- Four of these hold a plate above a tow tractor's front deck. The plate carries the steering gearmotor, whose pinion drives a large gear below the plate.
- Heights are from the deck's top, which is 15 mm steel.
- Plate: underside at 130, 10 thick, with slots for M10 screws that reach 18 below it. The slots set the gears' backlash.
- Gear: 127.5 outside radius, 85 to 110 high. The nearest posts stand 146 from its axis.
- Load: at 480 N m of steering torque the teeth push with 4.1 kN. The worst-placed post takes 1.2 kN sideways at its top.
- Under a cover, but damp.
- Yearly need: 400.

Taken as free at its top, a post sees 1.2 kN × 130 mm = 156 N m at the deck. A 25 mm round bar has a section modulus of 1,534 mm³, so the stress is 102 MPa, fair for S235. The plate ties the four tops together, which lowers it further.

Round bar also suits the room: with 12.5 mm radius the nearest posts clear the gear by almost 6 mm, and there is no corner to line up when welding.

Each post is sawn to 130 and welded to the deck. An M10 thread goes 22 mm deep into the top, 4 mm more than the screw needs, with the core hole drilled deeper for the tap. A through bolt would need a hole in the deck, and so a leak from the road.

The thread is masked for painting.

The model, in CadQuery:

```python
"""Bridge post."""

import math
import cadquery as cq


def tan(angle):
    return math.tan(math.radians(angle))


FLOOR = 430
BRIDGE_Z = 560
POST_D = 25


def tapped(body, top, d, depth):
    """Blind tapped hole: the thread, and the core drill three pitches deeper, with its point."""
    core, under = d - PITCH[d], depth + 3 * PITCH[d]
    thread = cq.Workplane("XY", origin=(0, 0, top)).circle(d / 2).extrude(-depth)
    drill = (
        cq.Workplane("XZ", origin=(0, 0, top))
        .polyline([(0, 0), (core / 2, 0), (core / 2, -under), (0, -under - core / 2 / tan(59))])
        .close()
        .revolve(360, (0, 0, 0), (0, 1, 0))
    )
    return body.cut(thread).cut(drill)


PITCH = {3: 0.5, 4: 0.7, 5: 0.8, 6: 1, 8: 1.25, 10: 1.5, 12: 1.75, 16: 2, 20: 2.5}

post = cq.Workplane("XY").circle(POST_D / 2).extrude(BRIDGE_Z - FLOOR)
post = tapped(post, BRIDGE_Z - FLOOR, 10, 22)

result = post
```
